An encoder on a servo motor's tail needs a still body round its turning hub, for 4,000 motors a year at up to 100 °C. Zero is the face of the spring bracket that carries it by two M2.5 screws on a 34 mm circle at 90° and 270°; rearward from there come two ball bearings, 15 x 24 x 5 mm, at 0.7 and 7.7 mm, preloaded with 15 N and carrying 10 N across, then a glass disc 26 mm across whose rear face is at 16.7 mm. A round board of 44 mm must stand 2.5 mm behind that disc, on three M2.5 screws on a 37 mm circle at 60°, 180° and 300°, and from 3.4 to 3.7 mm the bracket's ring, 46 mm in bore, surrounds the body.

Everything here is round and lightly loaded, so I turn it from 6061 bar and drill the five threaded holes in a jig.

The length follows from the disc: 16.7 + 2.5 = 19.2 mm puts the board at its distance. The outside is 44 mm, like the board, and stays 1 mm clear of the bracket's ring.

Between the bearings I leave a shoulder 2 mm wide with a 22 mm bore, which touches only the outer rings. The seats are 24.02 mm: the rings slide in and are set in retaining compound while the preload is on, so no press fit disturbs it.

Behind the bearings the body opens to 31 mm, 2.5 mm a side round the glass disc. The wall left there still takes the board's threads. All threads are 6 mm deep and blind, and the front and rear ones end short of each other.

CAD program (OpenSCAD, mm):

```openscad
// Encoder body.

$fn = 96;
eps = 0.01;

REAR_AT = 127;
M2_5_PITCH = 0.45;
DRILL_POINT = 140;
MOUTH = 0.2;  // countersink at tapped holes
ENCODER_BEARING = [15, 24, 5];
CAP_PILOT_H = 4;
BRACKET_AT = REAR_AT + CAP_PILOT_H;
BRACKET_T = 0.3;
BRACKET_PCD = 34;
ENCODER_AT = BRACKET_AT + BRACKET_T;
ENCODER_D = 44;
ENCODER_L = 19.2;
ENCODER_ROOM = 31;
ENCODER_BEARINGS_AT = [132, 139];  // both rings are set in retaining compound, with the pair preloaded back to back
GLUE_PLAY = 0.02;
ENCODER_LAND_D = 22;
ENCODER_PCD = 37;
ENCODER_THREAD = 6;
ENCODER_DRILL = 7.5;
BOARD_SCREW_ANGLES = [60, 180, 300];

function drill_point(d) = d / 2 * tan(90 - DRILL_POINT / 2);

function tap_drill(d, pitch) = round((d - pitch) * 20 + 0.4) / 20;

// Cutter for a tapped hole down from z = 0.
module tapped_hole(d, pitch, thread, drill, mouth = MOUTH) {
    r = d / 2;
    core = tap_drill(d, pitch) / 2;
    rotate_extrude()
        polygon([
            [0, eps], [r + mouth, eps], [r + mouth, 0], [r, -mouth], [r, -thread],
            [core, -thread], [core, -drill], [0, -drill - drill_point(2 * core)]
        ]);
}

ENCODER_LAND = [ENCODER_BEARINGS_AT[0] + ENCODER_BEARING[2], ENCODER_BEARINGS_AT[1]];
ENCODER_FLOOR_AT = ENCODER_BEARINGS_AT[1] + ENCODER_BEARING[2];
ENCODER_SEAT_R = (ENCODER_BEARING[1] + GLUE_PLAY) / 2;

seat = ENCODER_SEAT_R;
rim = ENCODER_D / 2;
front = ENCODER_LAND[0] - ENCODER_AT;
back = ENCODER_LAND[1] - ENCODER_AT;
floor_z = ENCODER_FLOOR_AT - ENCODER_AT;

module body() {
    rotate_extrude()
        polygon([
            [seat + 0.4, 0], [rim - 0.3, 0], [rim, 0.3],
            [rim, ENCODER_L - 0.3], [rim - 0.3, ENCODER_L],
            [ENCODER_ROOM / 2, ENCODER_L], [ENCODER_ROOM / 2, floor_z],
            [seat + 0.4, floor_z], [seat, floor_z - 0.4], [seat, back],
            [ENCODER_LAND_D / 2, back], [ENCODER_LAND_D / 2, front],
            [seat, front], [seat, 0.4]
        ]);
}

difference() {
    body();

    // bracket screws, from the front
    for (a = [90, 270])
        rotate([0, 0, a])
            translate([BRACKET_PCD / 2, 0, 0])
                rotate([180, 0, 0])
                    tapped_hole(2.5, M2_5_PITCH, ENCODER_THREAD, ENCODER_DRILL);

    // board screws, from the back
    for (a = BOARD_SCREW_ANGLES)
        rotate([0, 0, a])
            translate([ENCODER_PCD / 2, 0, ENCODER_L])
                tapped_hole(2.5, M2_5_PITCH, ENCODER_THREAD, ENCODER_DRILL);
}
```
